- Role: the first half of a robot arm's forearm, turned by the elbow motor.
- All sizes are from the elbow axis and the motor's middle.
- The motor's horn and idler face outward, 24 mm to each side. Each is 28 mm across, with M2.5 threads every 45° on a 22 mm circle. A 10 mm boss stands 2 mm proud of the horn, and a 9 mm cap stands out of the idler.
- The rest of the forearm bolts on 71 mm from the axis, with four M3 screws: 13 mm apart along the axis, 17 mm across it.
- The part is slid onto the finished upper arm.
- A bundle of thin leads must be tied to the idler's side, about 50 mm from the axis.
- Stall torque is 6.0 N m. Every gram loads the shoulder.
- Quantity: 200 a year.

I fold a U from 2 mm 5052 sheet: light, stiff in the plane where the elbow bends it, and free of tooling. The legs are 75 mm tall and only 48.2 mm apart, so the second one has to be folded over a mandrel.

The 48.2 mm leaves 0.1 mm at each face for sliding on. Notches 10.2 mm wide, open at the tips, pass the boss and the cap, and five screws hold each leg.

Five slots, 17 × 6 mm, run down each leg and save about 5 g in all. They leave strips 5.5 mm wide at both edges. If one leg takes the whole stall torque, the stress there is 6000 / 203 = 30 MPa, so the metal can be spared. A cable tie goes through a slot and round the edge strip, which holds the leads without another hole.

The four base holes are 3.4 mm.

The model, in CadQuery:

```python
"""Forearm fork."""

import math
import cadquery as cq

SHEET, BEND = 2, 2  # aluminium sheet and its inside bend radius
CLEAR = {2: 2.4, 2.5: 2.9, 3: 3.4}  # clearance holes by thread
LARGE = dict(horn=28, circle=22, horn_face=24, screw=2.5, boss=10)  # MX-64 case and horn pattern
FORK_TIP, FORK_CORNER, NOTCH_PLAY = 4, 2, 0.2  # a leg reaches past the axis, and is notched for the horn's boss
LEG_PLAY = 0.1  # at each leg of a fork, so that it slides over its servo; the screws spring it in
FORK_LONG = 71
SLOT_MARGIN = 5.5  # between a fork's slots and its edges
FORK_SLOTS = [(11.5 + 10 * k, 6) for k in range(5)]  # height above the base, width
FOREARM_HOLES = (13, 17)


def ring(radius, count, start=0):
    return [(radius * math.cos(a), radius * math.sin(a)) for a in (math.radians(start + 360 * k / count) for k in range(count))]


def half_circle(servo):
    """The five horn holes under a fork's leg, which lies along +x."""
    return [p for p in ring(servo["circle"] / 2, 8) if p[0] > -1e-6]


def channel(inside, high, wide):
    """A U on z = 0, its legs at both ends of x, and a round at each free corner."""
    cavity = (
        cq.Workplane("XY", origin=(0, 0, SHEET))
        .box(inside, 2 * wide, high, centered=(True, True, False))
        .edges("|Y and <Z").fillet(BEND)
    )
    return (
        cq.Workplane("XY")
        .box(inside + 2 * SHEET, wide, high, centered=(True, True, False))
        .edges("|Y and <Z").fillet(BEND + SHEET)
        .cut(cavity)
        .edges("|X and >Z").fillet(FORK_CORNER)
    )


def fork(servo, long, wide, slots):
    """A channel whose legs take a servo's horn and idler, at long above its base."""
    notch = servo["boss"] + NOTCH_PLAY
    inside = 2 * (servo["horn_face"] + LEG_PLAY)
    reach = inside / 2 + 2 * SHEET
    boss_notch = (
        cq.Workplane("YZ")
        .center(0, long + FORK_TIP)
        .slot2D(2 * FORK_TIP + notch, notch, 90)
        .extrude(reach, both=True)
    )
    horn_holes = (
        cq.Workplane("YZ")
        .pushPoints([(y, long - x) for x, y in half_circle(servo)])
        .circle(CLEAR[servo["screw"]] / 2)
        .extrude(reach, both=True)
    )
    piece = channel(inside, long + FORK_TIP, wide).cut(boss_notch).cut(horn_holes)
    for height, slot in slots:
        piece = piece.cut(
            cq.Workplane("XY", origin=(0, 0, height))
            .box(2 * reach, wide - 2 * SLOT_MARGIN, slot)
            .edges("|X").fillet(1.5)
        )
    return piece


base_holes = (
    cq.Workplane("XY")
    .rarray(*FOREARM_HOLES, 2, 2)
    .circle(CLEAR[3] / 2)
    .extrude(2 * SHEET, both=True)
)

result = fork(LARGE, FORK_LONG, LARGE["horn"], FORK_SLOTS).cut(base_holes)
```
